This part fixes a plastic robot wheel to its 7.98 mm steel axle. Take the wheel's inner face as datum. The axle ends 1 mm past it, inside the wheel, with a 0.5 mm chamfer, and has a 3 mm cross hole 7 mm inboard and, centred 14 mm inboard on the same side, a flat 9 mm long. The wheel has a 24 mm centre bore and six M4 threads, 15 mm deep, on a 40 mm circle. A bearing housing begins 29 mm inboard. The drive peaks at 7.8 N m; the 122 mm tread, centred 22.5 mm outboard of the datum, carries 85 N and as much sideways. Wheels come off for repair, indoors, and 200 of these are needed each year.

A flange for the wheel and a boss for the axle make a turned part. I use 7075-T6 because a cross pin bears hard on a small area. Each side of a 3 x 18 mm pin has about 5 mm in the boss, so 7.8 N m gives 600 N on 15 mm², or 40 MPa.

The boss is 19 mm in diameter and 21.5 mm long, which leaves 7.5 mm to the housing. Its blind bore is to stop the axle 1 mm past the wheel's face, so the wheel finds its place by itself. A bottoming reamer cuts the bore to 0.3 mm from its floor; the rest is only drilled, to 7.8 mm. With 0.5 mm left unreamed, the axle's chamfer would catch on that step, 0.09 mm short of the floor. At 0.3 mm the axle is 7.58 mm thick at the step and reaches the floor. A 5 mm vent in the floor lets air out.

A 4 mm flange, 48 mm across, takes the six bolts in 4.5 mm holes. Centring is left to a pilot of 23.9 mm in the wheel's bore.

An M5 set bolt presses on the axle's flat to take up play; the pin does the driving. Bore, pilot and the flange's face on the wheel are cut in one chucking, the last two with a grooving tool behind the flange, so they run true together.

The part in build123d (millimetres):

```python
"""Wheel hub. The origin is in the face that lies on the wheel."""

from math import cos, radians, sin
from build123d import *

CLEAR = {2: 2.2, 2.5: 2.7, 3: 3.4, 4: 4.5, 5: 5.5, 6: 6.6}
RUN = 0.05
LEAD_IN = 0.5
REAM_STOCK, REAM_SHORT = 0.2, 0.3  # a reamed hole is drilled so much smaller, and a blind one so much deeper
WHEEL_X = 349
WHEEL_BORE = 24
WHEEL_PCD = 40
WHEEL_BOLTS = 6
SHAFT_D = 8
SHAFT_X = 205
SHAFT_L = 145
CROSS_PIN_D = 3
HUB_PIN_AT = 7
HUB_VENT_D = 5  # through the floor of the hub's bore, on which the shaft stops
HUB_D, HUB_T, HUB_BOSS_D, HUB_L, HUB_PILOT_L, HUB_SCREW_AT = 48, 4, 19, 21.5, 4, 14
HUB_FLOOR = SHAFT_X + SHAFT_L - WHEEL_X  # the shaft reaches it, as its 0.5 mm chamfer clears the drilled step


def circle_of(diameter, count, start=0):
    turns = [radians(start + 360 * i / count) for i in range(count)]
    return [(diameter / 2 * cos(t), diameter / 2 * sin(t)) for t in turns]


WHEEL_HOLES = circle_of(WHEEL_PCD, WHEEL_BOLTS, 30)


def half_section(*points):
    """The half section of a round piece, from (diameter, z) points, to be revolved about Z."""
    with BuildSketch(Plane.XZ) as section:
        Polygon(*[(d / 2, z) for d, z in points], align=None)
    return section.sketch


def bore_line(diameter, z0, z1, lead=LEAD_IN):
    """The points of a bore from z0 up to z1, with a lead-in at each mouth."""
    return [(diameter + 2 * lead, z0), (diameter, z0 + lead), (diameter, z1 - lead), (diameter + 2 * lead, z1)]


def seat_line(diameter, mouth, floor):
    """The points of a blind reamed seat from its mouth up to its flat floor, with a lead-in."""
    drilled, reamed = diameter - REAM_STOCK, floor - REAM_SHORT
    return [*bore_line(diameter, mouth, floor)[:2], (diameter, reamed), (drilled, reamed), (drilled, floor)]


def holes(plane, centres, diameter):
    with BuildSketch(plane) as pattern:
        with Locations(*centres):
            Circle(diameter / 2)
    return pattern.sketch


pilot = WHEEL_BORE - 2 * RUN
with BuildPart() as hub:
    revolve(half_section(*seat_line(SHAFT_D, -HUB_L, HUB_FLOOR), (HUB_VENT_D, HUB_FLOOR), (HUB_VENT_D, HUB_PILOT_L), (pilot - 1, HUB_PILOT_L),
                         (pilot, HUB_PILOT_L - LEAD_IN), (pilot, 0), (HUB_D, 0), (HUB_D, -HUB_T), (HUB_BOSS_D, -HUB_T),
                         (HUB_BOSS_D, LEAD_IN - HUB_L), (HUB_BOSS_D - 1, -HUB_L)), Axis.Z)
    extrude(holes(Plane.YZ, [(0, -HUB_PIN_AT)], CROSS_PIN_D), HUB_D, both=True, mode=Mode.SUBTRACT)
    with Locations(*WHEEL_HOLES):
        Hole(CLEAR[4] / 2)
    extrude(holes(Plane.YZ, [(0, -HUB_SCREW_AT)], 5), HUB_D, mode=Mode.SUBTRACT)

result = hub.part
```
